Two fixed poles, 43 to 56 mm and 86 to 95 mm across, draw a turning plate onto themselves to hold a motor's shaft with up to 14 N m; the plate must close the magnetic path for 1.4 mWb between them. It moves 0.3 mm endwise on a flat spring behind it. On a 60 mm circle, three 3 mm rivets at 0°, 120° and 240° join plate and spring, with heads 5.2 mm across and 1.8 mm high; at 60°, 180° and 300° screw heads 5.5 mm across and 3 mm high stand forward from the spring. A hub nose 43.05 mm across passes through the middle and must never touch. Dry, up to 110 °C; 12,000 a year.

The plate is magnetic path and friction face at once. I press and sinter it from iron powder, drill it, and grind both faces flat so that it meets the two poles together.

It is 95 mm across, like the outer pole, and 5.5 mm thick. On the hole circle about 865 mm² of iron is left, which carries 1.4 mWb at 1.6 T. That is near saturation, but a thicker plate would add inertia to the shaft.

The rivet heads lie in recesses 6 mm wide and 2.5 mm deep, 0.7 mm below the friction face, with 3 mm of iron under them. At 14 N m each rivet carries 14 / 0.03 / 3 = 156 N.

The other three holes are 6 mm right through, so the plate can slide past the screw heads.

The bore is 43.4 mm. It clears the nose by about 0.17 mm all round, and the spring does the centring.

CAD program (build123d, mm):

```python
"""Armature. Its friction face is z = 0."""

from math import cos, radians, sin, tan
from build123d import *

BRAKE_D = 95
BRAKE_BORE = 43
ARMATURE_T = 5.5
ARMATURE_PLAY = 0.4
RIVET_D, RIVET_PCD, RIVET_ROOM_D, RIVET_SUNK = 3, 60, 6, 2.5


def polar(r, angle):
    return r * cos(radians(angle)), r * sin(radians(angle))


def rounded(corners, plane=Plane.XY):
    """A face through corners (x, y) or (x, y, radius)."""
    points, ends = [Vector(c[0], c[1]) for c in corners], []
    for k, (corner, here) in enumerate(zip(corners, points)):
        back, on = (points[k - 1] - here).normalized(), (points[(k + 1) % len(points)] - here).normalized()
        r = corner[2] if len(corner) > 2 else 0
        half = radians(back.get_angle(on) / 2)
        ends.append((here + back * (r / tan(half)), here + (back + on).normalized() * (r / sin(half) - r), here + on * (r / tan(half))) if r else (here,))
    with BuildSketch(plane) as face:
        with BuildLine():
            for this, following in zip(ends, ends[1:] + ends[:1]):
                if len(this) == 3:
                    ThreePointArc(*this)
                Line(this[-1], following[0])
        make_face()
    face = face.sketch.face()
    return face if face.normal_at().dot(plane.z_dir) > 0 else -face


def section(profile):
    """Half of a round piece's section, through corners (r, z), to revolve about z."""
    return rounded(profile, Plane.XZ)


def tube(bore, outside, start, end):
    return section([(bore / 2, start), (outside / 2, start), (outside / 2, end), (bore / 2, end)])


def drilling(*steps, mouth=0, point=True):
    """What drills take out from z = 0 toward +z: steps (diameter, depth), a 90 degree mouth, a 140 degree point."""
    first = steps[0][0] / 2
    profile, top = ([(0, 0), (mouth / 2, 0)], mouth / 2 - first) if mouth else ([(0, 0)], 0)
    for d, depth in steps:
        profile += [(d / 2, top), (d / 2, depth)]
        top = depth
    with BuildPart() as tool:
        revolve(section(profile + [(0, top + point * steps[-1][0] / 2 * tan(radians(20)))]), Axis.Z)
    return tool.part


RIVETS = [polar(RIVET_PCD / 2, 60 * k) for k in range(6)]  # the armature is riveted to the spring at the even ones, the hub screwed to it at the odd ones
ARMATURE_BORE = BRAKE_BORE + ARMATURE_PLAY  # the spring centres it, clear of the hub's nose, which the press fit swells by 0.05

with BuildPart() as armature:
    revolve(tube(ARMATURE_BORE, BRAKE_D, 0, ARMATURE_T), Axis.Z)
    with Locations(RIVETS[::2]):
        add(drilling((RIVET_ROOM_D, RIVET_SUNK), (RIVET_D + 0.1, ARMATURE_T)), mode=Mode.SUBTRACT)
    with Locations(RIVETS[1::2]):
        add(drilling((RIVET_ROOM_D, ARMATURE_T)), mode=Mode.SUBTRACT)

result = armature.part
```
